Each end of a small motor's stator needs a cover that keeps eight coils off the steel and out of the bore, 200,000 a year in all. Measured from the axis and the stator's end face, the poles are 7 mm wide at 45°, with slots between them from 18.5 to 24.3 mm whose film linings stand out 0.7 mm; the coils of 0.6 mm wire lie from 19 to 24 mm and build up 2.5 mm, and a bearing hub up to 35.4 mm in diameter passes through the middle. At one end sixteen 0.8 mm pins stand 24 mm out along each pole and 8 mm to either side, each wrapped with wire up to 4.7 mm high and soldered, and a circuit board must rest clear above the wraps, with the pins passing through it and soldered to it; everything sits in an octagonal recess 52.2 mm across flats, at up to 130 °C and under winding tension.

Soldering on the pins and a winding at 130 °C call for a stiff, heat-resistant plastic, so it is injection moulded in PA6 with 30% glass. All features lie along the axis, and the mould needs no slides.

A 1 mm plate covers the steel, with windows that fit over the film linings and so centre the piece. On the bore side a 1 mm lip, 36 mm inside, stops the wire from slipping inward and clears the hub. It stands 5.2 mm high and carries the circuit board 0.5 mm above the wraps on the pins. Gaps 2.6 mm wide in the lip let the winding needle through.

An outer rim 2.8 mm high holds the coils from outside. Its eight corners thicken into posts, each with two sockets of 0.75 mm, so the 0.8 mm pins press in. I put the sockets in every piece: the end without pins leaves them empty, and one mould serves both ends.

CAD program (CadQuery, mm):

```python
"""Insulator. End plate of the stack: a lip and a rim hold the end turns, and the rim's corners are posts for the terminal pins."""

from math import cos, radians, sin, tan
import cadquery as cq

POLES, POLE_W = 8, 7
SHOE_ROOT, SHOE_TIP, SLOT_BACK, SLOT_CORNER = 18.6, 18.4, 24.3, 0.8
HALF_POLE = 180 / POLES
CORE_DRAFT = 3
WALL, MOUTH = 1, 2.6  # the insulator's plate, and the gap that the winding needle passes
LIP_BORE, LIP_W, LIP_H = 36, 1, 5.2  # the lip carries the board 0.5 clear of the soldered wraps
PLATE_W, PLATE_CORNER, RIM_W, RIM_H, POST_R = 50.4, 3.5, 0.9, 2.8, 24
SOCKET_D = 0.75
SOCKET_DEPTH = 2
PIN_X, PIN_Y = 24, 8  # on each side of the pole on +x, for its coil's start and finish
EXIT_TURN = 90  # the pole that is counted last
POLE_TURNS = [EXIT_TURN + (n + 1) * 360 / POLES for n in range(POLES)]


def slope(depth, angle=CORE_DRAFT):
    return depth * tan(radians(angle))


def turned(x, y, angle):
    c, s = cos(radians(angle)), sin(radians(angle))
    return (x * c - y * s, x * s + y * c)


def pin_places():
    return [turned(PIN_X, side * PIN_Y, turn) for turn in POLE_TURNS for side in (-1, 1)]


def octagon(width, height, turn=HALF_POLE):
    """With a flat behind each pole, and a corner behind each slot; turn=0 swaps them."""
    corner_r = width / 2 / cos(radians(HALF_POLE))
    return (
        cq.Workplane()
        .polyline([turned(corner_r, 0, turn + n * 360 / POLES) for n in range(POLES)])
        .close()
        .extrude(height)
    )


def across_slot(point):
    """The like point on the next pole."""
    return turned(point[0], -point[1], 360 / POLES)


def window():
    """In the insulator's plate: a slot, opened to the bore."""
    near = [
        (SHOE_ROOT + 1, POLE_W / 2),
        (SLOT_BACK / cos(radians(HALF_POLE)) - slope(POLE_W / 2, HALF_POLE), POLE_W / 2),
    ]
    return (
        cq.Workplane()
        .polyline([(0, 0), *near, *[across_slot(point) for point in reversed(near)]])
        .close()
        .extrude(WALL)
        .edges("|Z")
        .filter(lambda e: e.Center().Length > SLOT_BACK)
        .fillet(SLOT_CORNER)
    )


lip, lean = LIP_BORE / 2, slope(LIP_H - WALL, 1)

# inside the rim
room = (
    octagon(PLATE_W - 2 * RIM_W, RIM_H - WALL)
    .intersect(octagon(2 * POST_R, RIM_H - WALL, turn=0))
    .translate((0, 0, WALL))
)

insulator = (
    octagon(PLATE_W, RIM_H)
    .edges("|Z")
    .fillet(PLATE_CORNER)
    .cut(room)
    .cut(cq.Workplane().circle(lip).extrude(WALL))
)
opening = window()
for n in range(POLES):
    insulator = insulator.cut(opening.rotate((0, 0, 0), (0, 0, 1), n * 360 / POLES))

mouths = (
    cq.Workplane(origin=(0, 0, WALL))
    .polarArray(SHOE_TIP, HALF_POLE, 360, POLES)
    .rect(MOUTH, MOUTH)
    .extrude(LIP_H, taper=-CORE_DRAFT)
)
lip_ring = (
    cq.Workplane("XZ")
    .polyline([(lip, WALL), (lip + LIP_W, WALL), (lip + LIP_W - lean, LIP_H), (lip + lean, LIP_H)])
    .close()
    .revolve(360, (0, 0, 0), (0, 1, 0))
    .cut(mouths)
)

result = (
    insulator.union(lip_ring)
    .copyWorkplane(cq.Workplane(origin=(0, 0, RIM_H)))
    .pushPoints(pin_places())
    .hole(SOCKET_D, SOCKET_DEPTH)
)
```
